A piston carries the ball nut of a small linear drive and slides in a 28 mm H8 aluminium bore. Something has to keep metal off metal there: one ring per drive, 1,200 a year.

The ring's seat on the piston is 22.9 mm in diameter. Measured from the piston's shoulder, which is 26.5 mm in diameter, the nut's face comes at 10 mm. A ring magnet, 27 mm outside and 3 mm thick, shares that space, next to the nut. The nut must tighten on the piston itself, never on ring or magnet.

It runs in light grease at up to 150 mm/s over 102 mm. The load is the weight of rod and nut, about 3 N.

With 3 N to carry, the choice is about sliding and price. Acetal runs well on aluminium, and at 1,200 a year the ring is turned from tube with no mould to pay for.

The outside is 27.8 mm, 0.1 mm clear of the bore all round. It touches before the magnet, which has 0.5 mm, and before the piston, which has 0.75 mm. The 23 mm bore slips over the seat.

The magnet leaves 7 mm of length. The ring is 6.7, so 0.3 mm of end play remains and the nut seats on the piston. All four edges have 0.5 mm chamfers, which lead the ring into the bore and over the seat.

CAD program (build123d, mm):

```python
"""Guide ring."""

from build123d import *

LEAD_IN = 0.5
PISTON_SEAT_D = 23
RING_D = 27.8
RING_SEAT_L = 10
MAGNET_RING_L = 3
RING_PLAY = 0.3  # end room of guide ring and magnet, so that the nut seats on the piston
RING_L = RING_SEAT_L - MAGNET_RING_L - RING_PLAY


def half_section(corners):
    """Sketch of a round piece from its corners (diameter, z)."""
    with BuildSketch(Plane.XZ) as section:
        with BuildLine():
            Polyline([(d / 2, z) for d, z in corners], close=True)
        make_face()
    return section.sketch


def ring_section(inner, outer, length, edge=0):
    if not edge:
        return half_section([(inner, 0), (outer, 0), (outer, length), (inner, length)])
    return half_section([(inner, edge), (inner + 2 * edge, 0), (outer - 2 * edge, 0), (outer, edge), (outer, length - edge),
                         (outer - 2 * edge, length), (inner + 2 * edge, length), (inner, length - edge)])


with BuildPart() as ring:
    revolve(ring_section(PISTON_SEAT_D, RING_D, RING_L, LEAD_IN))

result = ring.part
```
